A cart for 150 kg of goods has a flat, open top frame on four corner legs. Wanted: the rail that closes the frame at each end, 1,600 a year.

From the middle of the rail's length:
- The frame's outside width is 714 mm.
- At both ends it meets a side rail at a right angle. Side rails are 30 mm square, and all top and bottom faces must be level.
- Three lengthwise bars, also 30 mm square, butt against its inner face at 0 and ±196 mm.
- Legs, 30 mm square, stand under the corners with their centres at ±342 mm.
- Worst load: the cart stands on its legs and each of the three bars brings 245 N down.
- The cart is mopped around and knocked by feet, so no open ends or sharp corners. The whole frame is joined permanently, then painted.

The rail is a beam between two legs that must end level with 30 mm neighbours. Square steel tube, 30 × 30 × 2.5 mm in S235, does this straight from the saw and welds well.

It is 714 mm long on the outside, with both ends cut at 45°. The mitres meet those of the side rails, so the tubes close each other at the corners and no open end is left to catch water or fingers. Square cuts would need caps. The inner face is left plain, since the three bars only butt against it.

With 245 N at each bar and 684 mm between the legs, the middle sees 367 × 342 − 245 × 196 = 78 N·m. The section modulus is about 2,200 mm³, which gives some 35 MPa. The sag is about 0.5 mm, so the top stays flat. The tube's 3 mm corner radius takes care of the long edges; the frame's mitred outer corners still have to be rounded after welding.

The part in FreeCAD (millimetres):

```python
"""Cart end rail."""

import FreeCAD as App
import Part
from FreeCAD import Vector

TUBE, TUBE_WALL, TUBE_R = 30, 2.5, 3
CART_WIDTH = 714
length = CART_WIDTH
mitred = True


def rounded_bar(size, radius):
    box = Part.makeBox(length, size, size, Vector(-length / 2, -size / 2, -size / 2))
    long_edges = [e for e in box.Edges if e.BoundBox.XLength > length / 2]
    return box.makeFillet(radius, long_edges)


bar = rounded_bar(TUBE, TUBE_R).cut(
    rounded_bar(TUBE - 2 * TUBE_WALL, TUBE_R - TUBE_WALL)
)
if mitred:
    # 45 degree ends, with the long side at -y
    trapezoid = Part.makePolygon([
        Vector(-length / 2, -TUBE / 2, -TUBE),
        Vector(length / 2, -TUBE / 2, -TUBE),
        Vector(length / 2 - TUBE, TUBE / 2, -TUBE),
        Vector(-length / 2 + TUBE, TUBE / 2, -TUBE),
        Vector(-length / 2, -TUBE / 2, -TUBE),
    ])
    bar = bar.common(Part.Face(trapezoid).extrude(Vector(0, 0, 2 * TUBE)))

result = bar.removeSplitter()
Part.show(result)
```
